Behind a freezer door's lock there is a service opening in the door's inner skin. It needs a lid that a technician can take off, and that looks at home on a white painted surface.

Take the opening's centre as datum. The opening is 29 mm wide and 63 mm high with 10 mm corners. The skin, 0.6 mm steel, has two 3.2 mm pilot holes for 4.2 mm tapping screws, 4 mm toward the hinge side and 45 mm above and below. A gasket channel runs upright along the lock side; its edge is 16.5 mm from the datum. Nothing is near on the other sides.

An insulating foam pad that fills the opening will be stuck to the lid's back. The lid carries no load. It is in air at −30 °C and gets wiped with detergent or 70 % ethanol. 2,000 a year.

Nothing loads this lid, so a flat plate of the skin's own gauge will do: 0.6 mm DC01, laser cut and powder coated white. No folds are needed.

The gasket channel decides the outline. On the lock side the plate can reach only 16 mm from the opening's centre, which leaves 0.5 mm to the channel and 1.5 mm of overlap on the skin. I therefore shift the plate 4 mm toward the hinge, where it overlaps by 9.5 mm. It is 40 mm wide and 106 mm high, with 4 mm corners that don't catch a cloth.

The two screw holes lie on the plate's own centre line, 90 mm apart. They are 5 mm for 4.2 mm screws, so the lid can be nudged clear of the channel before tightening. Each has 8 mm of plate beyond its centre.

The model, in build123d:

```python
"""Hatch cover.

The origin is the middle of the door's inner face; x runs toward the hinge, y up.
The opening's centre is at HATCH_AT, and the lid's back lies on the skin at z = 0.
"""

from build123d import *

THIN = 0.6
CLEAR = 5


def grid(us, vs):
    return [(u, v) for u in us for v in vs]


def span(size, middle=0):
    return middle - size / 2, middle + size / 2


LOCK_Y = -291
HATCH_AT = (LOCK_Y, -17)
HATCH_COVER_AT = (LOCK_Y + 4, HATCH_AT[1])
HATCH_SCREWS = grid(HATCH_COVER_AT[:1], span(90, HATCH_AT[1]))


def rod(d, ends, points=((0, 0),), plane=Plane.XY, mode=Mode.ADD, flats=None):
    with BuildSketch(plane.offset(ends[0])) as section, Locations(*points):
        Circle(d / 2)
        if flats:
            Rectangle(flats, d, mode=Mode.INTERSECT)
    extrude(section.sketch, ends[1] - ends[0], mode=mode)


def drill(d, ends, points=((0, 0),), plane=Plane.XY, flats=None):
    rod(d, ends, points, plane, Mode.SUBTRACT, flats)


def pad(size, radius, ends, centre=(0, 0), plane=Plane.XY, mode=Mode.ADD, taper=0):
    with BuildSketch(plane.offset(ends[0])) as section, Locations(centre):
        RectangleRounded(*size, radius)
    extrude(section.sketch, ends[1] - ends[0], taper=taper, mode=mode)


with BuildPart() as cover:
    pad((40, 106), 4, (-THIN, 0), HATCH_COVER_AT)
    drill(CLEAR, (-THIN, 0), HATCH_SCREWS)

result = cover.part
```
